Needed 100,000 times a year, this pinion takes the drive from a small servo motor: up to 5.7 mN m at stall and 15,500 rpm unloaded. It is held by the motor's 1.5 mm shaft, whose end has eight knurled ridges standing 1.6 mm across, and drives a 53-tooth steel wheel of module 0.3, 20° pressure angle and -0.4 profile shift, 9.6 mm away. From the pinion's lower end, 0.2 mm above the motor's nose, the wheel's 1 mm wide rim lies at 0.9 to 1.9 mm and a fixed roof at 2.6 mm; motor and pinion go in together through a 5 mm hole.

The distance of 9.6 mm at module 0.3 leaves 64 - 53 = 11 teeth. So few teeth would be undercut at 20°, so I shift the profile by +0.4, which also matches the wheel. The tips are then 4.1 mm across and pass the 5 mm hole.

Stall puts 5.7 / 1.65 = 3.5 N on a tooth, about 30 MPa at its root, so free-cutting brass is strong enough. It is turned, drilled and hobbed on its bore, which keeps the teeth true to the shaft.

The bore is a plain 1.5 mm, and only the knurl's ridges cut into it. That leaves the 0.65 mm rim under the teeth largely unstretched. At 2.1 mm the pinion is twice as long as the wheel is wide, which gives the press more grip. Both ends of the teeth are chamfered by 0.1 mm, to slide into mesh.

CAD program (build123d, mm):

```python
"""Motor pinion."""

from math import acos, cos, pi, radians, sin, tan
from typing import NamedTuple
from build123d import *

class Gear(NamedTuple):
    module: float
    teeth: int
    shift: float
    pressure_angle: float = 20
    backlash: float = 0.02

    @property
    def tip_d(self):
        return self.module * (self.teeth + 2 + 2 * self.shift)

    @property
    def root_d(self):
        return self.module * (self.teeth - 2.5 + 2 * self.shift)


SHIFT = 0.4
FINE_PINION = Gear(0.3, 11, SHIFT)
MOTOR_PINION_L = 2.1
BREAK = 0.1
MOTOR_SHAFT_D = 1.5
ON_BASE = (Align.CENTER, Align.CENTER, Align.MIN)


def polar(r, angle):
    return r * cos(angle), r * sin(angle)


def taper(d0, d1, z0, z1, at=((0, 0),), mode=Mode.ADD):
    """Upright cones or cylinders, d0 across at z0 and d1 at z1."""
    (low, d_low), (high, d_high) = sorted([(z0, d0), (z1, d1)])
    with Locations(*[(x, y, low) for x, y in at]):
        if d0 == d1:
            Cylinder(d0 / 2, high - low, align=ON_BASE, mode=mode)
        else:
            Cone(d_low / 2, d_high / 2, high - low, align=ON_BASE, mode=mode)


def bore(d, mouth_z, end_z, at=((0, 0),), draft=0.0, lead_in=0.0):
    """Holes that are d across at the end and widen toward the mouth."""
    mouth_d = d + 2 * abs(end_z - mouth_z) * tan(radians(draft))
    taper(mouth_d, d, mouth_z, end_z, at, Mode.SUBTRACT)
    if lead_in:
        inward = 1 if end_z > mouth_z else -1
        taper(mouth_d + 2 * lead_in, mouth_d - 2 * lead_in, mouth_z, mouth_z + 2 * inward * lead_in, at, Mode.SUBTRACT)


def turned(*outline):
    """A half section through (diameter, z) corners, to be revolved about z."""
    with BuildSketch(Plane.XZ) as section:
        Polygon(*[(d / 2, z) for d, z in outline], align=None)
    return section.sketch


def flank(gear, low_d, high_d, steps):
    """(radius, half angle) along an involute flank; inside the base circle it runs radially."""
    alpha = radians(gear.pressure_angle)
    pitch_d = gear.module * gear.teeth
    base_d = pitch_d * cos(alpha)
    thick = gear.module * (pi / 2 + 2 * gear.shift * tan(alpha)) - gear.backlash
    points = []
    for k in range(steps + 1):
        d = low_d + (high_d - low_d) * k / steps
        angle = acos(min(base_d / d, 1))
        points.append((d / 2, thick / pitch_d + tan(alpha) - alpha - tan(angle) + angle))
    return points


def toothed(gear):
    """A gear's outline with rounded roots, and a tooth on +x."""
    root_r, blend, pitch = gear.root_d / 2, gear.module / 3, 2 * pi / gear.teeth
    side = flank(gear, gear.root_d + 2 * blend, gear.tip_d, 5)
    heel = side[0][1] + blend / root_r
    root_fillet = [(root_r, heel), (root_r + 0.3 * blend, heel - 0.65 * blend / root_r), side[0]]
    with BuildLine() as tooth:
        for way in (-1, 1):
            ThreePointArc(*[polar(r, way * a) for r, a in root_fillet])
            Spline(*[polar(r, way * a) for r, a in side])
        ThreePointArc(*[polar(gear.tip_d / 2, way * side[-1][1]) for way in (-1, 0, 1)])
        ThreePointArc(*[polar(root_r, a) for a in (heel, pitch / 2, pitch - heel)])
    rim = Wire([edge.rotate(Axis.Z, k * 360 / gear.teeth) for k in range(gear.teeth) for edge in tooth.edges()])
    with BuildSketch() as outline:
        add(Face(rim))
    return outline.sketch


def break_tips(d, z, size):
    """Chamfers teeth that are d across, at their upper end z; a negative size chamfers a lower end."""
    reach = 2 * abs(size)
    revolve(turned((d - reach, z), (d + reach, z), (d + reach, z - 2 * size)), Axis.Z, mode=Mode.SUBTRACT)


def teeth(gear, z0, z1, turn=0.0):
    """Teeth from z0 to z1, where their tips are broken to slide into mesh."""
    with BuildPart() as rim:
        extrude(toothed(gear).moved(Location((0, 0, z0), turn)), amount=z1 - z0)
        break_tips(gear.tip_d, z1, BREAK)
    return rim.part


with BuildPart() as pinion:
    add(teeth(FINE_PINION, 0, MOTOR_PINION_L))
    break_tips(FINE_PINION.tip_d, 0, -BREAK)
    bore(MOTOR_SHAFT_D, 0, MOTOR_PINION_L, lead_in=BREAK)

result = pinion.part
```
